A filter regulator for glue pressure hangs beside the upright of a dispensing robot, where the operator can turn its knob and read its gauge.

Requirements, measured from the wall's face and from the regulator's shoulder:

- The regulator's neck is threaded M30 x 1.5 and stands upright, its axis 34.5 mm from the wall. Its body, 36 mm across, ends in the shoulder below; a ring nut 38 mm across clamps from above.
- The wall is 3 mm thick, with two 4.5 mm holes 26 mm apart, centred on the neck, 13 mm above the shoulder. The wall ends 20 mm above the shoulder.
- The regulator with its fittings weighs 3 N, and a hand may press on the knob with 50 N.
- Indoors, with some condensation from the air line.
- 300 a year.

A single bend does this job: a shelf under the ring nut and a short leg against the wall. I cut it from 3 mm S235, fold it once and zinc plate it against damp.

The shelf is 40 mm wide and ends in a half round about the neck. Its hole is 30.5 mm, which passes the thread and leaves a ring nearly 5 mm wide for the nut. The leg rises 20 mm, level with the wall's top.

With 53 N on the neck, bending at the fold is 53 x 34.5 / (40 x 3² / 6) = 30 MPa, far below yield. The leg pries over the 7 mm between the bend's end and the screws: 53 x 34.5 / 7 = 261 N, shared by two M4.

The screw holes come within 5 mm of the bend, where folding would pull them out of round. They are drilled after bending.

CAD program (build123d, mm):

```python
"""Regulator bracket."""

from build123d import *

CLEAR = {3: 3.4, 4: 4.5, 5: 5.5, 8: 9}
BASE_W = 650
COLUMN_T = 17
SHELL_T = 8
SHELL_X = BASE_W / 2 + COLUMN_T
BRIDGE_W = 2 * (SHELL_X + SHELL_T)
REGULATOR_AT = (-384.5, 430, 430)
REGULATOR_NECK = 30
REGULATOR_SHOULDER = 23
BRACKET_T, BRACKET_W, BRACKET_H, BRACKET_SCREW_Z = 3, 40, 20, 466
BRACKET_SCREW_Y = (REGULATOR_AT[1] - 13, REGULATOR_AT[1] + 13)
EAST = (1, 0, 0)
WEST = (-1, 0, 0)
BACK = (0, 1, 0)
UP = (0, 0, 1)
BELOW = (Align.CENTER, Align.CENTER, Align.MAX)


def facing(point, way=UP, across=None):
    """A place whose z points along way."""
    return Plane(point, across or (BACK if abs(way[0]) > 0.5 else EAST), way).location


def on(way, points):
    """Places on a face that looks along way."""
    return Locations(*[facing(point, way) for point in points])


def outline(points, radii=None):
    """A face through the points, with the corners rounded that radii names by their number."""
    face = Face(Wire.make_polygon([(x, y, 0) for x, y in points]))
    for k, r in (radii or {}).items():
        face = face.fillet_2d(r, [face.vertices().sort_by_distance((*points[k], 0))[0]])
    return face if face.normal_at().Z > 0 else -face


def rod(d, z0, z1, mode=Mode.ADD):
    with Locations((0, 0, (z0 + z1) / 2)):
        Cylinder(d / 2, abs(z1 - z0), mode=mode)


def drilled(d, depth):
    Cylinder(d / 2, depth, align=BELOW, mode=Mode.SUBTRACT)


def angle(long, high, t):
    """The section of a sheet bent once: its outer corner at the origin, its legs along +x and +y."""
    return outline([(0, 0), (long, 0), (long, t), (t, t), (t, high), (0, high)], {0: 2 * t, 3: t})


def folded_bracket():
    """Its outer corner lies at the origin; the shelf runs along +x."""
    reach = -BRIDGE_W / 2 - REGULATOR_AT[0]
    with BuildPart() as bracket:
        extrude(Plane.XZ * angle(reach, BRACKET_H, BRACKET_T), BRACKET_W / 2, both=True)
        with Locations((reach, 0, 0)):
            rod(BRACKET_W, 0, BRACKET_T)
            rod(REGULATOR_NECK + 0.5, 0, BRACKET_T, Mode.SUBTRACT)
    return bracket.part


with BuildPart() as bracket:
    add(folded_bracket())
    with on(WEST, [(0, y - REGULATOR_AT[1], BRACKET_SCREW_Z - REGULATOR_AT[2] - REGULATOR_SHOULDER) for y in BRACKET_SCREW_Y]):
        drilled(CLEAR[4], BRACKET_T)

result = bracket.part
```
